All host leads and tubes end on this tray, which stands still beside the lower base. Datum, mm: foot side x 0, middle y 0, granite z 0; tray toward -x.

- Foot: M4 threads at z 13.5, y ±55, ±165, ±275.
- A keeper sweeps x -64 to -6 above z 6.5.
- Two port rows face -x, centred on y 220 and -155, z 17.5: M5 air bulkhead, with a D-sub 28 either side (body 19.3 x 10.7, M3 jack screws 25 apart).
- Behind each row a hood, 108 long and 23.3 high, reaches 32.3 toward the ports from (-89, 220) and (-135, -155). Posts at ±19, ±50 from there; earth posts at (-73, 196), (-119, -131).
- Cable guides, 45 wide: posts at (-71.5, -161), (-71.5, -71), (-152.5, -41), (-152.5, 49).
- Clamp posts: (-107, 55), (-71, 55).

Posts need 4.2 holes. Plugged by hand; cleanroom; 40 a year.

Six ports, two hoods and two cable guides must keep their places to one another, so one sheet carries them all. It is 5052-H32, 2.5 mm thick, laser-cut with the flange and both panels bent up, then anodised.

The sheet is 2.5 mm because 2.66 mm, for which the hoods and the cable clamp are drawn, is a steel gauge, in which 5052 is not stocked. The hoods sit 0.16 mm lower for it. The clamp's 6 mm posts stand 3.5 mm above the floor, which is the whole depth of its seats. A clamp that rests on its posts loses its grip on the lines, so its designer is asked to deepen the seats to 3.8 mm.

The anodic film insulates, and through it the earth posts can't be trusted to bond the tray: their two holes, and a spot 10 mm across round each on the underside, are masked from it.

- **Floor:** 111 mm wide, with a further 47 mm strip from y -220 to 120 for the second guide and hood. It lies 0.5 mm above the granite, and the keeper clears its top by 3.5 mm.
- **Panels:** 108 mm long like the hoods, and 26 mm high, which is 0.16 mm above the tops of the hoods. The hoods clear their inner faces by as much.
- **Openings:** 20 x 11.4 mm clears each D-sub's body by 0.35 mm a side, with 3.2 mm slots for the jack screws. They begin 6.3 mm above the end of the bend, so the connectors sit on flat sheet.
- **Flange:** 20 mm high, with six holes for the foot's M4 threads.
- **Posts:** sixteen 4.2 mm holes, cut with the outline.

The model, in build123d:

```python
"""Panel tray. x and y are the brief's; z 0 is the floor's underside, 0.5 above the granite."""

from build123d import *

TRAY_T = 2.5  # 5052 is stocked in this, not in steel's 2.66
FOOT_W = 150
CAR_W = 278
GUIDE_W = 47
LOWER_Y = -221
STANDOFF_X = -7.5
STANDOFF_Y = (60, 150)
STANDOFF_D = 4.2
CLAMP_X = -25
CLAMP_PITCH = 36
TRAY_W = (CAR_W - FOOT_W) / 2 + GUIDE_W
TRAY_Y = 288
TRAY_R = 8
FLANGE_H, TRAY_SCREW_Y, TRAY_SCREW_Z = 20, range(-275, 276, 110), 13
RUN_X, FEED_X, FEED_Y, FEED_SPAN = CLAMP_X + GUIDE_W - TRAY_W, -135, -112, (-220, 120)
TRAY_REAR, TONGUE_X, CLAMP_INSET, TRAY_CLAMP_Y = 169, -51, 7, 55
PANELS = ((RUN_X, 220), (FEED_X, -155))  # place of each hood; its port row has the same y
PANEL_OUT, PANEL_L, PANEL_H, PANEL_R = 35, 108, 26, 3
PORT_PITCH, PORT_Z = 28, 17  # motor, air, encoder: room for plugs 33 wide
DSUB_PITCH = 25
HOOD_H = 23.34
HOOD_END = 8
HOOD_SCREW_X = 19
EARTH_X, EARTH_Y = 16, 24  # an earth post under each hood; mask its hole, and 10 across round it on the underside, from anodising

class Holes:
    """Mouths, direction, drill and its depth, thread and its depth, counterbore and reamer (diameter, depth), countersink."""
    def __init__(self, name, at, along, d, depth, tap=0, thread=0, cbore=None, ream=None, sink=0):
        self.name, self.at, self.along = name, at, along
        self.d, self.depth, self.tap, self.thread = d, depth, tap, thread
        self.cbore, self.ream, self.sink = cbore, ream, sink


CLEAR = {3: 3.4, 4: 4.5, 5: 5.5, 6: 6.6}
UP = (0, 0, 1)
LEFT = (-1, 0, 0)
SIDES = (-1, 1)
HANGS = (Align.CENTER, Align.CENTER, Align.MAX)


def quad(x, ys, z):
    """Points mirrored to all four quarters."""
    return [(sx * x, sy * y, z) for sx in SIDES for sy in SIDES for y in ys]


def within(frames, spots):
    return [frame * spot for frame in frames for spot in spots]


CLAMP_SEATS = Holes("standoff seats", [(s * CLAMP_PITCH / 2, 0, 0) for s in SIDES], UP, 0, 0, cbore=(4.5, 3.5))
HOOD_BORES = Holes("screws", quad(HOOD_SCREW_X, [(PANEL_L - HOOD_END) / 2], 0), UP, CLEAR[3], HOOD_H, cbore=(5, 6))
FLIP = Rot(180, 0, 0)
FEED = Pos(RUN_X + FEED_X, FEED_Y) * Rot(0, 0, 180)
GUIDES = within([Pos(), FEED], [Pos(GUIDE_W - TRAY_W, LOWER_Y)])
HOODS = [Pos(*p) for p in PANELS]
EARTH_POSTS = [hood * Pos(EARTH_X, s * EARTH_Y) * Rot(0, 0, 180) for hood, s in zip(HOODS, SIDES)]
STANDOFFS = [*within(GUIDES, [Pos(STANDOFF_X, y) for y in STANDOFF_Y]), *within(HOODS, [Pos(p) for p in HOOD_BORES.at]), *EARTH_POSTS]
TRAY_CLAMPS = [Pos(TONGUE_X + CLAMP_INSET, FOOT_W / 2 - FEED_X) * Rot(0, 0, 90) * FLIP,  # this tray has only the last
               *[Pos(RUN_X, y, TRAY_T) for y in (TRAY_REAR - CLAMP_INSET, TRAY_CLAMP_Y)]]
CLAMP_STANDOFFS = within(TRAY_CLAMPS, [Pos(x, y, -TRAY_T) for x, y, _ in CLAMP_SEATS.at])
CLAMP_HOLES = [Pos(spot.position.X, spot.position.Y) for spot in CLAMP_STANDOFFS]


def mouths(holes, sunk=0):
    """A place in each hole, so far under its mouth, with z pointing out."""
    way = Vector(holes.along)
    return [Plane(Vector(p) + way * sunk, z_dir=-way).location for p in holes.at]


def drill(table):
    """Cuts a table of holes into the part that is being built."""
    for holes in table:
        with Locations(mouths(holes)):
            for d, depth in ((holes.d, holes.depth), (holes.tap, holes.thread), holes.cbore or (0, 0), holes.ream or (0, 0)):
                if d:
                    Cylinder(d / 2, depth, align=HANGS, mode=Mode.SUBTRACT)
            if holes.sink:
                Cone(0, holes.sink / 2, holes.sink / 2, align=HANGS, mode=Mode.SUBTRACT)


def bent_section(outside, thickness):
    """Draws a strip of bent sheet into the open sketch; its outer face turns left at each corner."""
    with BuildLine() as line:
        FilletPolyline(outside, radius=2 * thickness)
        offset(amount=thickness, side=Side.LEFT)
    make_face(line.edges())


def panel_cutouts():
    """Openings for two D-sub connectors and the air bulkhead, from the panel's middle and foot."""
    with BuildSketch(mode=Mode.PRIVATE) as cutouts:
        with Locations([(s * PORT_PITCH, PORT_Z) for s in SIDES]):
            RectangleRounded(20, 11.4, 2)
            SlotCenterToCenter(DSUB_PITCH, 3.2)
        with Locations((0, PORT_Z)):
            Circle(5.3 / 2)
    return cutouts.sketch


def tray_floor():
    """Floor and flange of the tray that is being built."""
    with BuildSketch(Plane.XZ, mode=Mode.PRIVATE) as section:
        bent_section([(-TRAY_W, 0), (0, 0), (0, FLANGE_H)], TRAY_T)
    floor = extrude(section.sketch, amount=TRAY_Y, both=True)
    fillet(floor.edges().filter_by(Axis.Z).group_by(Axis.X)[0], TRAY_R)
    drill([Holes("tray screws", [(0, y, TRAY_SCREW_Z) for y in TRAY_SCREW_Y], LEFT, CLEAR[4], TRAY_T)])


cutouts = panel_cutouts()
with BuildPart() as tray:
    tray_floor()
    with Locations((-TRAY_W - GUIDE_W, FEED_SPAN[0])):
        Box(GUIDE_W, FEED_SPAN[1] - FEED_SPAN[0], TRAY_T, align=Align.MIN)
    fillet(tray.edges().filter_by(Axis.Z).group_by(Axis.X)[0], TRAY_R)
    for x, y in PANELS:
        with BuildSketch(Plane.XZ.offset(-y)):
            bent_section([(x - PANEL_OUT, PANEL_H), (x - PANEL_OUT, 0), (x, 0)], TRAY_T)
        extrude(amount=PANEL_L / 2, both=True)
        with BuildSketch(Plane.YZ.offset(x - PANEL_OUT)), Locations((y, 0)):
            add(cutouts)
        extrude(amount=TRAY_T, mode=Mode.SUBTRACT)
    fillet(tray.edges().filter_by(Axis.X).group_by(Axis.Z)[-1], PANEL_R)
    with Locations(STANDOFFS + CLAMP_HOLES[-2:]):
        Hole(STANDOFF_D / 2)

result = tray.part
```
